Every 3,000 running hours a fitter with hand tools takes this cover off an oil-free vacuum pump to change its vanes; in between it seals a 120 mm chamber at 100 mbar and about 155 °C (estimate) and carries one end of the rotor with 0.86 kN. From the shaft's axis and the face toward the rotor, the chamber's axis lies 9 mm aside, with six M8 screws and two pressed-in 6 mm dowels on a 138 mm circle round it; the 35 mm shaft turns in a 35 x 47 x 7 mm seal, and a 52 mm roller bearing fills 11 to 26 mm, held by a cap with three M5 screws on 75 mm and a ring that stands 0.5 mm proud of its rim. The bearing's inner ring stays on the shaft while its rollers leave with the cover, the rotor needs 0.15 mm to grow, and output is 3,000 pumps a year.

The cover has to come off its dowels without a pry bar and go back with the bearing on the same axis. Two M8 jacking holes on the screw circle push against the chamber's end. On refitting, one dowel enters a round hole and the other a slot aimed at the first, so the cover is placed exactly but doesn't bind.

It is sand cast in iron, then bored and ground. The bores step down from outside, 52, 47 and 36 mm, so seal and bearing both go in from there and stay in the cover when it is drawn off. A 1 mm chamfer leads the seal in, and a 3 mm lip stops it.

Vacuum presses on the plate with 0.09 x 11,310 mm² = 1.0 kN. The plate is 12 mm thick under the screw heads, and six ribs join it to the hub. The hub ends flush with the bearing at 26 mm, so the cap's raised ring bears on the outer ring and its rim stays 0.5 mm off the hub.

CAD program (CadQuery, mm):

```python
"""Service cover."""

from math import cos, radians, sin, tan
import cadquery as cq

DRAFT = 1
EASY = 0.02
PITCH = {4: 0.7, 5: 0.8, 6: 1, 8: 1.25, 10: 1.5, 12: 1.75}
OFFSET = 9
FLANGE_D = 155
BOLT_CIRCLE = 138
DOWEL_D = 6
DOWEL_SLOT = 8
ROLLER_OD = 52
ROLLER_W = 15
SEAL_OD = 47
SEAL_CHAMFER = 1
COVER_T, COVER_LIP, COVER_HUB_D, COVER_PAD, SEAT = 12, 3, 88, 22, 11
COVER_BORE, SPOT, SPOT_D = 36, 1.5, 20
SERVICE_H = SEAT + ROLLER_W
CAP_CIRCLE = 75
CAP_THREAD = 12


def slope(angle):
    return tan(radians(angle))


def ring_of(d, count, start=0, centre=(0, 0)):
    """Points on a circle."""
    angles = [radians(start + 360 * k / count) for k in range(count)]
    return [(centre[0] + d / 2 * cos(a), centre[1] + d / 2 * sin(a)) for a in angles]


def level(z):
    """A workplane at height z."""
    return cq.Workplane("XY", origin=(0, 0, z))


def tap_drill(m):
    return round(m - PITCH[m] + 0.01, 1)


COVER_SCREWS, COVER_DOWELS = ring_of(BOLT_CIRCLE, 6, 0, (OFFSET, 0)), ring_of(BOLT_CIRCLE, 2, 90, (OFFSET, 0))
JACKS, CAP_SCREWS = ring_of(BOLT_CIRCLE, 2, 30, (OFFSET, 0)), ring_of(CAP_CIRCLE, 3)


def cover_casting(height, stock=2):
    face = COVER_T + SPOT
    hub_z = COVER_T - 1
    flange_r = (FLANGE_D - 0.6) / 2 + face * slope(DRAFT)
    hub_r = COVER_HUB_D / 2 + (height + stock - hub_z) * slope(2)

    flange = level(0).center(OFFSET, 0).circle(flange_r).extrude(face, taper=DRAFT)
    hub = level(hub_z).circle(hub_r).extrude(height - hub_z, taper=2)
    casting = flange.union(hub)

    # ribs
    outline = cq.Sketch().rect(15, 8).vertices().fillet(3)
    rib = (
        cq.Workplane("XY", origin=(47.5, 0, COVER_T))
        .placeSketch(outline)
        .extrude(COVER_PAD - 2 - COVER_T, taper=3)
    )
    for k in range(6):
        casting = casting.union(rib.rotate((0, 0, 0), (0, 0, 1), 30 + 60 * k))

    # the inside corners around the hub and the ribs
    corners = cq.selectors.BoxSelector((-60, -60, face - 0.1), (60, 60, face + 0.1), boundingbox=True)
    return casting.edges(corners).fillet(3)


height, seat_d = SERVICE_H, ROLLER_OD

bore = (
    cq.Workplane("XZ")
    .polyline([
        (0, 0),
        (COVER_BORE / 2, 0),
        (COVER_BORE / 2, COVER_LIP),
        (SEAL_OD / 2, COVER_LIP),
        (SEAL_OD / 2, SEAT - SEAL_CHAMFER),
        (SEAL_OD / 2 + SEAL_CHAMFER * slope(30), SEAT),  # the seal's lead-in
        (seat_d / 2, SEAT),
        (seat_d / 2, height),
        (0, height),
    ])
    .close()
    .revolve(360, (0, 0, 0), (0, 1, 0))
)

cover = cover_casting(height).cut(bore)
cover = (
    cover.copyWorkplane(level(COVER_T + SPOT))
    .pushPoints(COVER_SCREWS)
    .cboreHole(9, SPOT_D, SPOT)
)

# a hole for one dowel, and a slot toward it for the other
cover = (
    cover.copyWorkplane(level(0))
    .pushPoints(COVER_DOWELS[:1])
    .circle((DOWEL_D + EASY) / 2)
    .extrude(COVER_T + SPOT, combine="cut")
)
cover = (
    cover.copyWorkplane(level(0))
    .pushPoints(COVER_DOWELS[1:])
    .slot2D(DOWEL_SLOT, DOWEL_D + EASY, 90)
    .extrude(COVER_T + SPOT, combine="cut")
)

# blind threads, drilled three pitches deeper
cover = (
    cover.copyWorkplane(level(height))
    .pushPoints(CAP_SCREWS)
    .cboreHole(tap_drill(5), 5, CAP_THREAD, CAP_THREAD + 3 * PITCH[5])
)

cover = (
    cover.copyWorkplane(level(0))
    .pushPoints(JACKS)
    .circle(8 / 2)
    .extrude(COVER_T + SPOT, combine="cut")
)

result = cover
```
